- Covers the belt drive on the right of a robot's forearm and keeps out splash and dust; 400 a year.
- Datum: wrist axis, x backward along the forearm, y across it, heights from the forearm's mid-plane.
- Flat casting face at height 44, with a squeezed seal of 1.35 on it.
- The seal's outline is a belt round three circles on y = 0: R37 at x = 0, R43 at 119, R36 at 157.
- M3 threads in the casting: x = 167, y = ±28; x = 127, y = ±35; x = 76, y = ±34.5.
- A reducer flange, Ø65, covers the face round the wrist axis. On it lies a bearing cap whose top is at height 52.5, with screw holes for M3 at x = −26.8, y = ±11.1.
- Motor pulley: R13 at x = 102, up to height 61, adjustable by ±2. Driven pulley: up to 60 at x = 0.

The motor pulley sets the height. The cover's face is at 65 mm, and with a 2.5 mm wall that leaves 1.5 mm over the pulley. Toward the elbow the face falls to about 50 mm.

ABS is moulded straight off the face, and pins form the screw holes. The sides lean in by up to 8.5 mm toward the top. A closed screw well only a few millimetres from the edge would break through that slope, so each well is a notch open to the side, and a driver reaches the screw easily.

Six feet, 5.4 mm across, pass through the seal to the casting and fix its squeeze. At the wrist end the reducer's flange leaves only a 4.5 mm ring of casting inside the outline, too narrow for a screw. The last two feet stand on the bearing cap instead.

The model, in CadQuery:

```python
"""Right forearm cover. Here x runs forward from the elbow, and the wrist axis is at x = 365: the brief's x is 365 less this one. Heights are the brief's."""

import math
import cadquery as cq

FOREARM_LENGTH = 365  # J3 to the wrist centre, along J4
DRAFT = math.tan(math.radians(1.5))
GASKET_GAP = 1.35
CLEAR = 3.4
J5_PCD = 58
J5_IN_Z = -8.5  # the pulley's seat, or the floor that the motor's shaft bears on
COVER_EDGE = 4
WELL, WELL_FLOOR, SMALL_WALL = 6.6, 3, 2.5  # screw wells and walls of the small covers
WELL_FOOT = 5.4  # stands through the gasket on the casting, and so sets the squeeze
FOREARM_HALF = 44
FOREARM_COVER_RIM = [(208, 0, 36), (246, 0, 43), (FOREARM_LENGTH, 0, 37), (246, 0, 43)]
FOREARM_COVER_OUT = 65
FOREARM_TAPER = [(0, 0), (8, 0.4), (14, 2.6), (20, 8.5)]  # height above the gasket, inset
FOREARM_ROOF = (170, 248)  # where the cover's face starts to rise, and ends
FOREARM_SCREWS = [(198, 28), (238, 35), (289, 34.5)]
TIP_SCREW_ANGLES = (-22.5, 22.5)  # hold the cover's wrist end
FOREARM_COVER_Z = FOREARM_HALF + GASKET_GAP


def rim(circles, inset=0.0, z=0.0):
    """The outline that runs anticlockwise round circles (x, y, r) like a belt."""
    wheels, runs = [(cq.Vector(x, y, z), r - inset) for x, y, r in circles], []
    for (a, r), (b, s) in zip(wheels, wheels[1:] + wheels[:1]):
        turn = math.atan2((b - a).y, (b - a).x) - math.acos((r - s) / (b - a).Length)
        out = cq.Vector(math.cos(turn), math.sin(turn), 0)
        runs.append((a + out * r, b + out * s))
    return cq.Wire.assembleEdges([edge for (p, q), (after, _) in zip(runs, runs[1:] + runs[:1])
                                  for edge in (cq.Edge.makeLine(p, q), cq.Edge.makeTangentArc(q, q - p, after))])


def stack(circles, *levels):
    """A loft along Z through one rim at levels (z, inset)."""
    return cq.Solid.makeLoft([rim(circles, inset, z) for z, inset in levels], len(levels) == 2)


def boss(place, d, z0, z1):
    """A round boss that narrows from z0 to z1."""
    height = abs(z1 - z0)
    cone = cq.Solid.makeCone(d / 2, d / 2 - DRAFT * height, height, cq.Vector(0, 0, z0), cq.Vector(0, 0, z1 - z0))
    return cone.moved(place)


def well(place, way, wall=0.0):
    """The room of a screw head, open along way; with wall, the plastic round it."""
    low = GASKET_GAP + (-1 if wall else WELL_FLOOR)
    r = WELL / 2 + wall
    return stack([(0, 0, r), (*way, r)], (low, 0), (40, -0.5)).moved(place)


def roof(points, inset, ends, low):
    """All that lies under a line (x, z) which is level before and after its points."""
    run = [(x, z - inset) for x, z in points]
    return (
        cq.Workplane("XZ")
        .spline(run, tangents=[(1, 0), (1, 0)])
        .lineTo(ends[1], run[-1][1])
        .lineTo(ends[1], low)
        .lineTo(ends[0], low)
        .lineTo(ends[0], run[0][1])
        .close()
        .extrude(100, both=True)
    )


# screw seats, each with the way that its well opens
x0, x1 = FOREARM_ROOF
side_seats = [(cq.Location(cq.Vector(x, way * y, FOREARM_HALF)), (-5 if x < x0 + 40 else 0, way * 12))
              for x, y in FOREARM_SCREWS for way in (1, -1)]
tip_seats = [(cq.Location(cq.Vector(FOREARM_LENGTH, 0, FOREARM_HALF - J5_IN_Z))
              * cq.Location(cq.Vector(0, 0, 0), cq.Vector(0, 0, 1), angle)
              * cq.Location(cq.Vector(J5_PCD / 2, 0, 0)), (12, 0))
             for angle in TIP_SCREW_ANGLES]  # between the J5 reducer's screws
seats = side_seats + tip_seats


def forearm_cover_shape(wall):
    sides = stack(FOREARM_COVER_RIM, *((FOREARM_COVER_Z + up, inset + wall * (1 + inset / 30)) for up, inset in FOREARM_TAPER))
    top = roof([(x0, FOREARM_COVER_Z + 5), (x1, FOREARM_COVER_OUT)], wall, (x0 - 9, FOREARM_LENGTH + 50), FOREARM_HALF)
    # round the edges between the faces that look up and the sides
    shape = (
        cq.Workplane(obj=sides)
        .intersect(top)
        .faces()
        .filter(lambda face: face.normalAt().z > 0.8)
        .edges("not |Y")
        .fillet(COVER_EDGE - 0.5 - wall)
    )
    for place, way in seats:
        shape = shape.cut(cq.Workplane(obj=well(place, way, 1.8 if wall else 0)))
    return shape


cover = forearm_cover_shape(0).cut(forearm_cover_shape(SMALL_WALL))

for place, _ in seats:
    foot = boss(place, WELL_FOOT + 2 * DRAFT * (GASKET_GAP + 1), GASKET_GAP + 1, 0)
    cover = cover.union(cq.Workplane(obj=foot))

# through the foot and floor of each screw well
for place, _ in seats:
    hole = boss(place, CLEAR + 0.2, 0, GASKET_GAP + WELL_FLOOR)
    cover = cover.cut(cq.Workplane(obj=hole))

result = cover
```
